Tool half of the quick changer, between the gripper's bracket and the arm half. Datum: coupling face z = 0, z toward the arm, mm.

Bracket: face z −2, 71 across, 20 mm pilot bore, M4 at (±18, ±16), 3 mm dowel at (14, 6). Arm half: cup 62.6 across, 8.6 deep, ending at y 23.3; beyond it a pocket 22.6 wide, y 11–31, to z 11.6. There a 4 mm rod lies along x at y 26.7, z 5; you hang on it, even unlatched, and swing 14°. Its 4 mm pins at (±25, −12) end at z 3.3; a socket block fills x > 24.5, |y| < 6, down to z 1.5. Its M6 screw heads, on a 50 mm circle, and the pins' ledges come down to z 5.3.

You house a latch 14 wide, 4.9 high under its plate and 7.1 at button and tail, sliding along y from the −y rim, its springs ending at y 17; a plate over it on M2.5 at (±9.8, −14 and −7.3); and a contact block, 11 round with ears 6 wide, 3.4 thick, top z 5, M2 at (−18.5, ±8), with a 7.8 mm neck. Hook and plate each take 560 N. 1,200 a year.

One piece of 7075 carries hook, latch way and pilot, so their positions come from machining and not from screws. Flange and pilot are turned; boss, hook and way are milled, and the part is anodised.

The 62 mm boss fills the cup's width and stands 5 mm high, 0.3 mm short of the arm's screw heads and ledges. The hook is 22 mm wide and 11 mm high, with 1.8 mm chamfers that find its pocket. Its mouth opens toward +y and lies 0.35 mm lower than the rod's seat. That leaves a lip of about 0.3 mm, so the unlatched tool hangs until someone lifts it.

The latch way is 14.2 mm wide and cut down to the coupling face, with the 2 mm flange as its floor. It ends at the hook's root, which backs the springs. The bracket screws' heads sink into 2.2 mm wells. A notch floored at z 1 clears the socket block, and the contact block drops into a pocket of its own outline.

CAD program (CadQuery, mm):

```python
"""Tool changer."""

from math import radians, tan
import cadquery as cq

PITCH = {2: 0.4, 2.5: 0.45, 3: 0.5, 4: 0.7}
LEAD_IN = 0.3
DRILL_POINT = 140
PRESS = -0.02
RUNNING = 0.03
SIDES = (1, -1)

CHANGER_D = 71
BOSS_D, BOSS_H, BOSS_END, BOSS_RELIEF = 62, 5, 21, 1.3
ROD_D = 4
ROD_Y = 26.7
ROD_Z = 5
HOOK_W, HOOK_H, HOOK_ROOT, HOOK_END, HOOK_EDGE = 22, 11, 17, 28.5, 1.8
HOOK_MOUTH = 4.1
HOOK_LIP = 0.35
LOCATOR_D = 4
LOCATOR_X = 25
LOCATOR_Y = -12
NOTCH_X, NOTCH_FLAT, NOTCH_W, NOTCH_Z = 20, 29.2, 16.6, 1
CONTACT_X = -18.5
CONTACT_D = 11
CONTACT_T = 3.4
CONTACT_EARS = 8
CONTACT_EAR_W = 6
CONTACT_PLAY = 0.2
PLUG_D = 8
BLUE_T = 2
PILOT_D, PILOT_H = 20, 2.5
BUTTON_W = 14
BUTTON_END = -40
LATCH_PLAY = 0.1
TOOL_WELLS = [(s * 18, t * 16) for s in SIDES for t in SIDES]
TOOL_DOWEL_D = 3 + PRESS
TOOL_DOWEL = [(14, 6)]
TOOL_LOCATOR_D = LOCATOR_D + RUNNING
TOOL_LOCATORS = [(s * LOCATOR_X, LOCATOR_Y) for s in SIDES]
TOOL_TAP_D, TOOL_TAP_DEPTH = 2.5, 5
TOOL_PLATE_TAPS = [(s * 9.8, y) for s in SIDES for y in (-14, -7.3)]
TOOL_CONTACTS = [(CONTACT_X, s * CONTACT_EARS) for s in SIDES]
TOOL_PLUG = [(CONTACT_X, 0)]


def span(x0, x1, y0, y1, height, radius=0, z=0):
    """A block between two x and two y, standing on z."""
    block = (
        cq.Workplane("XY", origin=((x0 + x1) / 2, (y0 + y1) / 2, z))
        .rect(x1 - x0, y1 - y0)
        .extrude(height)
    )
    return block.edges("|Z").fillet(radius) if radius else block


def band(width, y0, y1, height, radius=0):
    return span(-width / 2, width / 2, y0, y1, height, radius)


def tapped(d, depth):
    """The thread and its core hole, hanging from the origin."""
    r, lead = d / 2, PITCH[d]
    core, core_depth = r - lead / 2, depth + 2 * lead
    point = core / tan(radians(DRILL_POINT / 2))
    return (
        cq.Workplane("XZ")
        .polyline([(0, 0), (r, 0), (r, -depth), (core, -depth), (core, -core_depth), (0, -core_depth - point)])
        .close()
        .revolve(360, (0, 0, 0), (0, 1, 0))
        .val()
    )


PILOT_R, PILOT_END = PILOT_D / 2 - 0.02, -BLUE_T - PILOT_H
TOOL_PROFILE = [(0, 0), (CHANGER_D / 2, 0), (CHANGER_D / 2, -BLUE_T), (PILOT_R, -BLUE_T), (PILOT_R, PILOT_END + 0.5), (PILOT_R - 0.5, PILOT_END), (0, PILOT_END)]

plate = cq.Workplane("XZ").polyline(TOOL_PROFILE).close().revolve(360, (0, 0, 0), (0, 1, 0))

boss = (
    cq.Workplane("XY")
    .circle(BOSS_D / 2)
    .extrude(BOSS_H)
    .intersect(cq.Workplane("XY", origin=(0, -BOSS_RELIEF, 0)).circle(BOSS_D / 2).extrude(BOSS_H))
    .cut(band(CHANGER_D, BOSS_END, CHANGER_D, BOSS_H))
    .union(band(HOOK_W, HOOK_ROOT, HOOK_END, BOSS_H, 2))
    .edges("|Z")
    .filter(lambda e: abs(abs(e.Center().x) - HOOK_W / 2) < 0.01 and abs(e.Center().y - BOSS_END) < 0.01)
    .fillet(1.6)
)

hook = band(HOOK_W, HOOK_ROOT, HOOK_END, HOOK_H, 2).faces(">Z").edges().chamfer(HOOK_EDGE)

# The mouth lies lower than the rod's seat, so the unlatched tool hangs on until it is lifted
mouth = (
    cq.Workplane("YZ", origin=(0, ROD_Y + 3, ROD_Z - HOOK_LIP))
    .slot2D(6 + HOOK_MOUTH, HOOK_MOUTH)
    .extrude(HOOK_W, both=True)
)
rod_seat = (
    cq.Workplane("YZ", origin=(0, ROD_Y, ROD_Z))
    .circle((ROD_D + RUNNING) / 2)
    .extrude(HOOK_W, both=True)
)

changer = (
    plate.union(boss)
    .union(hook)
    .cut(mouth)
    .cut(rod_seat)
    .cut(span(NOTCH_X, CHANGER_D, -NOTCH_W / 2, NOTCH_W / 2, BOSS_H, 3.2, NOTCH_Z))
    .cut(span(NOTCH_FLAT, CHANGER_D, -NOTCH_W, NOTCH_W, BOSS_H, z=NOTCH_Z))
    .cut(band(BUTTON_W + 2 * LATCH_PLAY, BUTTON_END, HOOK_ROOT, BOSS_H, 1.5))
)

tap = tapped(TOOL_TAP_D, TOOL_TAP_DEPTH)
ear_w = CONTACT_EAR_W + 2 * CONTACT_PLAY

changer = (
    changer.copyWorkplane(cq.Workplane("XY", origin=(0, 0, BOSS_H)))
    .pushPoints(TOOL_PLUG)
    .circle(CONTACT_D / 2 + CONTACT_PLAY)
    .cutBlind(-CONTACT_T)
    .pushPoints(TOOL_PLUG)
    .slot2D(2 * CONTACT_EARS + ear_w, ear_w, 90)
    .cutBlind(-CONTACT_T)
    .pushPoints(TOOL_WELLS)
    .hole(8, 2.2)
    .pushPoints(TOOL_WELLS)
    .hole(4.5)
    .pushPoints(TOOL_DOWEL)
    .cskHole(TOOL_DOWEL_D, TOOL_DOWEL_D + 2 * LEAD_IN, 90)
    .pushPoints(TOOL_LOCATORS)
    .cskHole(TOOL_LOCATOR_D, TOOL_LOCATOR_D + 2 * LEAD_IN, 90)
    .pushPoints(TOOL_PLATE_TAPS)
    .cutEach(lambda loc: tap.moved(loc), True)
    .pushPoints(TOOL_CONTACTS)
    .hole(2)
    .pushPoints(TOOL_PLUG)
    .hole(PLUG_D)
)

result = changer
```
